A 27 inch game screen stands on top of the column of an arm trainer and faces the seated patient.

- Screen: 3.9 kg, 48 mm deep, VESA 100 with M4 threads. Its centre is 202 mm above the column's steel roof, and its back lies in the plane of the column's front.
- Roof: M5 threads 35 and 125 mm behind that plane, 45 mm to each side of the middle. A cable passage lies 275 mm behind it and must stay free.
- Load: someone steadies themselves with 50 N on the screen's top edge, 383 mm above the roof.
- Screen leads run down behind it.
- Indoors, in view of the patient; 20 needed a year.

The screen's own weight hardly matters: 38 N at 24 mm is about 1 N m. The hand on the top edge decides, with 50 × 0.381 = 19 N m at the foot.

A plain angle, bent once from 4 mm 5052-H32 and 130 mm wide, has a section modulus of 130 × 4² / 6 = 347 mm³. The stress in the bend is 55 MPa, which this alloy carries with a good margin, and so it needs no gussets or welds. The inside radius is 4 mm, equal to the thickness, to spare the outer skin.

The upright ends 15 mm above the top VESA holes. At 130 mm wide it leaves about 13 mm of metal beside each column of holes, and room for leads on either side. The foot ends 140 mm behind the front, just past its rear screws and well short of the cable passage. The holes are 4.5 mm for the screen and 5.5 mm for the roof, so the screen can be set straight.

The model, in FreeCAD:

```python
"""Screen bracket. Z is up from the floor, with the top of the column's roof at ROOF_Z; y = 0 is the plane of the column's front, and Y runs rearward."""

import math

import FreeCAD as App
import Part
from FreeCAD import Vector

ROOF_Z = 1267
SCREEN_Z = 1469
VESA = 100
BRACKET_W, BRACKET_T, BRACKET_FOOT = 130, 4, 140
BRACKET_SCREWS = [(x, y) for x in (-45, 45) for y in (35, 125)]
CLEAR = {3: 3.4, 4: 4.5, 5: 5.5, 6: 6.6, 8: 9, 12: 12.5}
REARWARD = Vector(0, 1, 0)
UP = Vector(0, 0, 1)


def bent_sheet(top, bottom, foot, thickness, radius, width):
    """An upright sheet with its front at y = 0, bent rearward at the bottom round this inside radius."""
    x = -width / 2
    outer = radius + thickness
    y, z = outer, bottom + outer  # centre of the bend

    def bend(r, start, end):
        middle = Vector(x, y - r * math.sqrt(0.5), z - r * math.sqrt(0.5))
        return Part.Arc(start, middle, end).toShape()

    a = Vector(x, 0, top)
    b = Vector(x, 0, z)
    c = Vector(x, y, bottom)
    d = Vector(x, foot, bottom)
    e = Vector(x, foot, bottom + thickness)
    f = Vector(x, y, bottom + thickness)
    g = Vector(x, thickness, z)
    h = Vector(x, thickness, top)
    section = Part.Wire([
        Part.LineSegment(a, b).toShape(),
        bend(outer, b, c),
        Part.LineSegment(c, d).toShape(),
        Part.LineSegment(d, e).toShape(),
        Part.LineSegment(e, f).toShape(),
        bend(radius, f, g),
        Part.LineSegment(g, h).toShape(),
        Part.LineSegment(h, a).toShape(),
    ])
    return Part.Face(section).extrude(Vector(width, 0, 0))


def drills(points, way, diameter, depth):
    """Holes that enter at these points and run that way."""
    return [Part.makeCylinder(diameter / 2, depth, Vector(*p), way) for p in points]


def square(centre, pitch):
    return [(centre[0] + a * pitch / 2, centre[1] + b * pitch / 2) for a in (-1, 1) for b in (-1, 1)]


VESA_HOLES = square((0, SCREEN_Z), VESA)

piece = bent_sheet(SCREEN_Z + VESA / 2 + 15, ROOF_Z, BRACKET_FOOT, BRACKET_T, BRACKET_T, BRACKET_W)
piece = piece.cut(drills([(x, 0, z) for x, z in VESA_HOLES], REARWARD, CLEAR[4], BRACKET_T))
piece = piece.cut(drills([(x, y, ROOF_Z) for x, y in BRACKET_SCREWS], UP, CLEAR[5], BRACKET_T))

result = piece
Part.show(result)
```
